A hub on a servo motor's shaft carries the sliding disc of the holding brake.

1. Shaft: 21.96 mm, with a 6 x 6 x 14 mm key whose top stands 13.5 mm from the axis. A shoulder and a circlip leave 15.5 mm of length.
2. Disc: 3 mm thick, 8.9 to 11.9 mm behind the shoulder when the brake is closed, with a 20-tooth internal spline of module 2 and straight flanks; tooth tips at 19 mm radius, roots at 21.2 mm. It must slide freely by a few tenths of a millimetre.
3. Torque: 8.5 N m, held at rest.
4. In assembly the brake is slid on blind from the rear. Its coil is powered, so the disc floats free and may hang up to 1 mm off the axis; the shaft is turned until the teeth drop in.
5. The hub passes through the brake's 50 mm bore.
6. Dry, hot, with some lining dust. 5,000 a year.

Twenty teeth, a bore and a keyway all run straight through, so a press can form them together. Sintered steel saves hobbing and broaching at this volume.

The teeth reach from 18.7 to 20.8 mm radius, clear of the disc's roots. They are 0.12 mm thinner than the disc's spaces, which lets the disc slide and costs 0.34° of play at the 20 mm pitch radius. At 8.5 N m the key's straight 8 mm, standing 2.5 mm into the hub, is pressed with 773 N / 20 mm² = 39 MPa. At least 4.5 mm of metal remains between keyway and tooth roots, and 3.7 mm at the rear face, where the cone described below cuts deeper than the roots.

For blind assembly, the rear ends of the teeth are turned to a 45° cone after sintering. It starts at 17.8 mm radius, 1.2 mm inside the disc's tooth tips, so a disc hanging 1 mm low still finds the hub and is lifted into line. The teeth stay whole up to 12.5 mm from the shoulder, so the disc slides on their full height.

CAD program (build123d, mm):

```python
"""Brake hub."""

import math
from build123d import *

BRAKE_KEY = (14, 6, 6)
BRAKE_KEY_FLOOR = 7.5
KEY_PLAY = 0.03
SPLINE_MODULE = 2  # DIN 5480 42 x 2 x 20, with straight flanks
SPLINE_TEETH = 20
SPLINE_PLAY = 0.12
SPLINE_LEAD_IN = 3  # the rear ends of the teeth are turned to a cone that finds the disc
HUB_BORE = 22
HUB_Z0 = 89
HUB_Z1 = 104.5


def polar(r, angle):
    return (r * math.cos(math.radians(angle)), r * math.sin(math.radians(angle)))


def swung(points, angle):
    """The points (x, y), turned about the origin."""
    c, s = polar(1, angle)
    return [(x * c - y * s, x * s + y * c) for x, y in points]


def outline(points):
    """A face through points (x, y), or (x, y, radius) where the corner is rounded."""
    with BuildSketch() as sketch:
        Polygon(*[p[:2] for p in points], align=None)
        for x, y, *radius in points:
            if radius:
                fillet(sketch.vertices().sort_by_distance((x, y, 0))[0], radius[0])
    return sketch.face()


def turned(points):
    """The solid of a profile of (r, z) or (r, z, radius) about z."""
    with BuildPart() as body:
        revolve(Plane.XZ.location * outline(points), axis=Axis.Z)
    return body.solid()


def keyway(key, floor):
    """Section of a hub's keyway for this key, on the +x side of the bore."""
    half, top = (key[1] + KEY_PLAY) / 2, floor + key[2] + 0.3
    return outline([(0, -half), (top, -half), (top, half), (0, half)])


SPLINE_R = SPLINE_MODULE * SPLINE_TEETH / 2
HUB_ROOT_R, HUB_TIP_R = SPLINE_R - 0.65 * SPLINE_MODULE, SPLINE_R + 0.4 * SPLINE_MODULE


def spline_points(r0, r1, play=0):
    """Teeth from r0 out to r1, thinner by play."""
    slope, half = math.tan(math.radians(30 - 90 / SPLINE_TEETH)), math.pi * SPLINE_MODULE / 4 - play / 2
    tooth = [(r, side * (half - (r - SPLINE_R) * slope)) for r, side in ((r0, -1), (r1, -1), (r1, 1), (r0, 1))]
    return [p for k in range(SPLINE_TEETH) for p in swung(tooth, 360 / SPLINE_TEETH * k)]


def hub_bore():
    with BuildSketch() as bore:
        Circle(HUB_BORE / 2 + 0.01)
        add(keyway(BRAKE_KEY, BRAKE_KEY_FLOOR))
    return bore.face()


def hub_outline():
    with BuildSketch() as teeth:
        add(outline(spline_points(HUB_ROOT_R, HUB_TIP_R, SPLINE_PLAY)))
        fillet(teeth.vertices(), 0.3)
    return teeth.face()


HUB_H = HUB_Z1 - HUB_Z0
HUB_CONE = [(HUB_TIP_R - SPLINE_LEAD_IN, HUB_H), (HUB_TIP_R + 0.5, HUB_H - SPLINE_LEAD_IN - 0.5)]

with BuildPart() as hub:
    with BuildSketch():
        add(hub_outline())
        add(hub_bore(), mode=Mode.SUBTRACT)
    extrude(amount=HUB_H)
    add(turned([*HUB_CONE, (HUB_CONE[1][0], HUB_H)]), mode=Mode.SUBTRACT)

result = hub.part
```
